Design the end piece that closes the free end of a robot vacuum's brush roller and carries its bearing pin. The datum is the tube's end face, outward positive.

The tube is a plastic extrusion 20 mm across with a 9 mm square hole. Four slots in it, open at the end, hold rubber and bristle strips from 7 mm radius outward, and these must not creep out. A steel pin, 3 × 12 mm, lies on the axis from -5 to 7 mm and turns with the roller. On it sits a 3 × 7 × 3 mm ball bearing whose inner ring starts at 3.2 mm; the outer ring must not be touched. A felt ring, 20 mm outside, 7 mm inside and 1.5 mm thick, has to fit between your piece and a fixed cap that begins at 3 mm.

It turns at 1,100 rpm among hair and dust, with up to 7 N across the pin. Quantity: 100,000 a year.

The pin must stay tight for life, so I use PA6, tough enough to hold a press fit, and mould it with the parting at the flange.

An 8.9 mm square shank goes 10 mm into the tube, so the plug cannot turn in it. The 0.05 mm at each side leaves room for cement. The first 3 mm are straight to guide it; the rest tapers slightly.

The flange is 24 mm across and 1.5 mm thick. It covers the ends of all four slots, so the strips cannot slide out. It also leaves exactly 1.5 mm to the cap for the felt, which a 7 mm collar centres. A smaller step, 4.3 mm across, ends at 3.2 mm and touches only the bearing's inner ring.

The bore is 2.95 mm and grips the pin over 5.7 mm. Behind it the shank is hollowed at 6 mm, which leaves walls of about 1.5 mm and no thick core to sink.

The model, in OpenSCAD:

```openscad
// Idle plug.

$fn = 96;

DRAFT = 0.5;
CORE_D = 20;
CORE_BORE = 9;
eps = 0.01;

module rod(d, z0, z1) {
    translate([0, 0, z0]) cylinder(d = d, h = z1 - z0);
}

// A square peg with rounded corners, straight from z1 down to z0;
// below that it narrows by the draft to the tip.
module peg(size, r, tip, z0, z1) {
    at = size / 2 - r;
    hull()
        for (x = [-at, at], y = [-at, at])
            translate([x, y, 0]) {
                rod(2 * r, z0, z1);
                translate([0, 0, tip])
                    cylinder(r1 = r - (z0 - tip) * tan(DRAFT), r2 = r, h = z0 - tip);
            }
}

// A round pocket, open at z0; it narrows on the way up to the floor.
module pocket(d, z0, floor, draft) {
    translate([0, 0, z0 - eps])
        cylinder(r1 = d / 2 + eps * tan(draft),
                 r2 = d / 2 - (floor - z0) * tan(draft),
                 h = floor - z0 + eps);
}

module roller_plug(floor) {
    difference() {
        union() {
            rod(CORE_D + 4, 0, 1.5);
            peg(CORE_BORE - 0.1, 0.8, -10, -3, 0);
            children();
        }
        pocket(6, -10, floor, 1);
    }
}

difference() {
    roller_plug(-2.5) {
        rod(7, 1.5, 2.8);
        rod(4.3, 2.8, 3.2);
    }
    rod(2.95, -5, 4);
}
```
